The free end of a radiator's header pipe has to be closed for good. The pipe is steel, with a bore of 81.7 mm. Measured from its end, the nearest oil opening begins 17 mm in, and the closure must stay clear of it and leave room for an oil-tight joint all round.

It sees hot transformer oil, up to 105 °C, at 100 kPa in service and 150 kPa in the leak test, and weather on the other side. It should find its own centre when it is put in place. Plan for 6,000 a year.

A plain flat disc is enough. Blanked from 3 mm DC01 strip, it comes out in one stroke and welds easily to a steel pipe.

Its diameter is 81.3 mm, so the bore centres it with 0.2 mm of play all round, small enough for a fillet weld to bridge. Set a few millimetres inside the pipe, it leaves a land for that fillet and stays well short of the opening at 17 mm.

That play holds only at the nominal bore. Ordinary 88.9 × 3.6 mm tube may be 1% off in diameter and 10% in wall, which puts its bore anywhere from 80.1 to 83.3 mm, and a welded tube may have a seam bead inside. In the tightest pipe the disc is 1.2 mm too large to enter. So the pipe's designer is asked to have any end that is tight or has a bead bored out to 81.7 mm, 8 mm deep, which stops 9 mm short of the oil opening. In the widest the play grows to 1 mm all round, and the disc has to be centred by hand before it is tacked.

Taken as simply supported at its edge, which is the harsher assumption, the disc sees 1.24 × 0.15 × (40.65 / 3)² = 34 MPa in the leak test. A dished shape would add a forming tool for strength that isn't needed.

CAD program (OpenSCAD, mm):

```openscad
// End cover.

$fn = 180;

PIPE_D = 88.9;
PIPE_WALL = 3.6;
PIPE_BORE = PIPE_D - 2 * PIPE_WALL;  // tight pipe ends are bored out to this
COVER_D = PIPE_BORE - 0.4;  // the bore centres it
COVER_T = 3;

cylinder(d = COVER_D, h = COVER_T);
```
